- Carries the right-hand end of a rod bumper that guards a pipe crawler's stowed camera. 200 a year.
- Datum: the hull's nose face, its centre plane, and the flat on top of the bumper rod.
- Nose: two M6 threads, 57 mm from centre, 19.5 and 41.5 above the flat. The face is flat up to 52 above it.
- Rod: 12 mm, 83 from centre, with M5 threads in its flat 65 and 85 ahead of the nose.
- Stowed camera: from 37 mm ahead of the nose it fills 54 mm either side of centre at this height.
- Loads on this side: 140 N straight back, when the machine drives into debris; 25 N up or down at the bumper's tip, 251 ahead of the nose.
- Sewage and knocks.

Nose threads and rod lie on faces at right angles, so one bend in 5 mm stainless 304 joins them. The blank is laser cut. The upright's lower hole lies near the bend and would be pulled out of shape, so both are drilled in a jig afterwards.

In plan the leg starts 27 mm wide at the nose, then slants outward to the rod, clear of the stowed camera, and ends 14 mm wide over the two M5 screws.

A straight push acts 22.5 mm below the lower nose screw, which gives 3.2 N m. A vertical knock is worse, and the leg is weakest at its first rod screw: 25 N × 186 mm = 4.65 N m. There 8.5 mm of width remain, with a section modulus of 35 mm³, so the stress is about 131 MPa, two thirds of yield. That covers a snag. It would not cover lifting the machine by its bumper. Free corners have 5 mm radii.

CAD program (FreeCAD, mm):

```python
"""The bumper's right-hand angle bracket.

x = 0 is the hull's centre plane, and -x its right; -y is forward, z is up.
The nose face lies at y = -89, and the flat on the bumper rod at z = 81.5.
"""

import FreeCAD as App
import Part
from FreeCAD import Vector

RIGHT = Vector(-1, 0, 0)
CLEAR = {2: 2.4, 2.5: 2.9, 3: 3.4, 4: 4.5, 5: 5.5, 6: 6.6, 8: 9}  # ISO 273

NOSE_Y = -89
NOSE_SCREWS = [(57, 123), (57, 101)]
BUMPER_D = 12
BUMPER_R = 83
BUMPER_Z = 78.5
BUMPER_END = -143
BUMPER_FLAT = (40, 3)
BUMPER_SCREWS = (-154, -174)
FLAT_Z = BUMPER_Z + BUMPER_D / 2 - BUMPER_FLAT[1]
ANGLE_T, ANGLE_BEND, ANGLE_X, ANGLE_TOP, ANGLE_CORNER = 5, 5, (45, 72), 133, 5
ANGLE_LEG = [(ANGLE_X[0], -112), (BUMPER_R - 7, BUMPER_END), (BUMPER_R - 7, -182), (BUMPER_R + 7, -182), (BUMPER_R + 7, -128), (ANGLE_X[1], -110)]


def make_left_angle():
    bend_y, bend_z = NOSE_Y - ANGLE_T - ANGLE_BEND, FLAT_Z + ANGLE_T + ANGLE_BEND

    upright = Part.makeBox(ANGLE_X[1] - ANGLE_X[0], ANGLE_T, ANGLE_TOP - bend_z,
                           Vector(ANGLE_X[0], NOSE_Y - ANGLE_T, bend_z))
    foot = min(upright.Faces, key=lambda f: f.CenterOfMass.z)
    bend = foot.revolve(Vector(0, bend_y, bend_z), RIGHT, 90)
    top_corners = [e for e in upright.Edges
                   if e.CenterOfMass.z > ANGLE_TOP - 0.1 and e.Length < ANGLE_T + 0.1]
    upright = upright.makeFillet(ANGLE_CORNER, top_corners)

    outline = [(ANGLE_X[0], bend_y), *ANGLE_LEG, (ANGLE_X[1], bend_y), (ANGLE_X[0], bend_y)]
    profile = Part.makePolygon([Vector(x, y, FLAT_Z) for x, y in outline])
    leg = Part.Face(profile).extrude(Vector(0, 0, ANGLE_T))
    leg_corners = [e for e in leg.Edges
                   if abs(e.CenterOfMass.z - FLAT_Z - ANGLE_T / 2) < 0.1
                   and e.CenterOfMass.y < bend_y - 1]
    leg = leg.makeFillet(ANGLE_CORNER, leg_corners)

    screws = [Part.makeCylinder(CLEAR[5] / 2, ANGLE_T, Vector(BUMPER_R, y, FLAT_Z))
              for y in BUMPER_SCREWS]
    screws += [Part.makeCylinder(CLEAR[6] / 2, ANGLE_T, Vector(x, NOSE_Y, z), Vector(0, -1, 0))
               for x, z in NOSE_SCREWS]
    return upright.multiFuse([bend, leg]).removeSplitter().cut(screws)


angle = make_left_angle()

result = angle.mirror(Vector(0, 0, 0), Vector(1, 0, 0))
Part.show(result)
```
